The top of a robot arm's elbow is open so that a motor and its belt can be fitted, and needs a removable lid that keeps out paper dust and bears a fitter leaning on it. The housing's flat top is 204 mm long and 136 mm wide; from its rear edge and centreline, the opening runs from 13 to 191 mm and ±55 mm, and six M4 threads lie at 37, 104 and 171 mm, ±61.5 mm, under a 0.5 mm gasket. Nothing inside rises above the housing's top, the lid travels with the arm and so should be light, and 300 are made a year.

Light weight and a stiff rim point to a hollow aluminium casting. A356 in sand needs only a pattern and a core box, which suits 300 a year.

The lid covers the full 204 by 136 mm and stands 19.5 mm above its rim, with a 5 mm roof. The end walls are 7 mm thick. The long sides are 17 mm wide at the rim, because the screws stand there. Two ribs across the roof, 7 mm high, stiffen it where a hand would press.

Each screw sits in a pocket open to the side, with its seat 4.5 mm above the rim. A short M4 screw then does, and its head lies below the roof.

The roof's edge is rounded to 15 mm and the walls have 1.2° of draft. Only the rim is faced, for the thin gasket, and the six seats are spot-faced. Tumbling breaks the cut edges before painting.

The model, in CadQuery:

```python
"""Elbow lid. The origin lies on the elbow's joint axis: the housing's rear edge is at x = -22, its centreline at y = 0 and its flat top at z = 218."""

import math
import cadquery as cq

DRAFT = math.tan(math.radians(1.2))
STOCK = 3  # on the machined faces of castings
CLEAR = 4.5
COUNTERBORE = 8
SEAL_T = 0.5  # fibre gaskets under the covers of the moving links


def outline(width, height, r, by=0):
    """A rounded rectangle, inset on all sides."""
    return cq.Sketch().rect(width - 2 * by, height - 2 * by).vertices().fillet(r - by)


def drafted(centre, width, height, r, start, end):
    """A cast boss: full size at the start, with draft from there."""
    far = outline(width, height, r, abs(end - start) * DRAFT)
    return (
        cq.Workplane("XY", origin=(*centre, start))
        .placeSketch(outline(width, height, r), far.moved(cq.Location((0, 0, end - start))))
        .loft(ruled=True)
    )


BOX_X = (-22, 182)
BOX_TOP = 218
BOX_W = 136
LID_RIM = BOX_TOP + SEAL_T
LID_H = 20
LID_SCREWS = [(x, y) for x in (15, 82, 149) for y in (-61.5, 61.5)]
SCREW_SEAT = BOX_TOP + 5

rim, top = LID_RIM - STOCK, BOX_TOP + LID_H
length, middle = BOX_X[1] - BOX_X[0], sum(BOX_X) / 2

lid = drafted((middle, 0), length, BOX_W, 17, rim, top).faces(">Z").edges().fillet(15)

# ribs over the lid
rib_low, rib_high = rim - 20, top + 7
for x in (48, 115):
    sections = [
        outline(BOX_W - 4, rib_high - rib_low, 18, by).moved(cq.Location((0, 0, level)))
        for level, by in [(-7, 9), (-5, 0), (5, 0), (7, 9)]
    ]
    rib = (
        cq.Workplane("YZ", origin=(x, 0, (rib_low + rib_high) / 2))
        .placeSketch(*sections)
        .loft(ruled=True)
    )
    lid = lid.union(rib)

# pockets for the screw heads
for x, y in LID_SCREWS:
    lid = lid.cut(drafted((x, y * 1.13), 26, 28, 8, top + 1, SCREW_SEAT + 1.5))

# room inside
room = drafted((middle, 0), length - 14, 102, 12, rim - 1, top - 5).faces(">Z").edges().fillet(10)
lid = lid.cut(room)

# machined rim
below = cq.Workplane("XY", origin=(middle, 0, LID_RIM)).rect(260, 160).extrude(-33)
lid = lid.cut(below)

result = (
    lid.copyWorkplane(cq.Workplane("XY", origin=(0, 0, top)))
    .pushPoints(LID_SCREWS)
    .cboreHole(CLEAR, COUNTERBORE, top - SCREW_SEAT)
)
```
